On the front of a hand-closed circuit breaker an 18 mm shaft comes out through a 20 mm hole in a face plate, and a loose handle is pushed onto its end. This part sits on the shaft between the two: it covers the hole, gives the handle a shoulder, and stops the shaft from being pushed inward, for which we allow 350 N, while the handle turns the shaft directly through its own cross pin. Measured from the shaft's free end, the handle needs the first 18 mm, the shaft has a 5 mm cross hole at 30 mm and the face plate begins at 50.3 mm; a push button's lower edge lies 22 mm above the shaft's axis, and the yearly need is 400.

The part turns with the shaft but carries no torque, so a plain collar turned from free-cutting steel does the work.

Its diameter is 41 mm. That passes 1.5 mm below the push button and overlaps the 20 mm hole by 10.5 mm all round.

The length of 32 mm fills the space that the handle leaves. The front face stands 18 mm from the shaft's end, as the handle's shoulder. The rear face runs 0.3 mm from the face plate: it does not rub in normal use, but lands there as soon as someone leans on the shaft.

A 5 mm spring pin, 12 mm behind the front face, holds the hub through the shaft's cross hole. A 40 mm pin lies wholly inside the 41 mm diameter, so nothing sticks out to catch a hand. The front edge, which the attendant can touch, is rounded to 2 mm, and the hub is painted.

CAD program (CadQuery, mm):

```python
"""Handle hub.

The origin is the middle of the front face, 18 mm from the shaft's free end; Y runs toward the face plate, Z up.
HUB_FRONT, HUB_PIN_Y and the two FACE values are places along Y in the whole breaker, where the shaft's free end is at -518.
"""

import cadquery as cq

GA12 = 2.66
PLAY = 0.3
SHAFT_D = 18
HUB_D = 41
HUB_FRONT = -500
HUB_PIN_Y = -488
HUB_PIN_ANGLE = 150
COVER_FACE = -465
ESCUTCHEON_FACE = COVER_FACE - GA12

length = ESCUTCHEON_FACE - PLAY - HUB_FRONT
hub = (
    cq.Workplane("XZ")
    .circle(HUB_D / 2)
    .extrude(-length)
    .edges("<Y")
    .fillet(2)
    .edges(">Y")
    .chamfer(0.4)
    .faces("<Y")
    .workplane(origin=(0, 0, 0))
    .hole(SHAFT_D)
)
pin = (
    cq.Workplane("XY", origin=(0, HUB_PIN_Y - HUB_FRONT, 0))
    .transformed(rotate=(0, HUB_PIN_ANGLE, 0))
    .circle(5 / 2)
    .extrude(HUB_D, both=True)
)

result = hub.cut(pin)
```
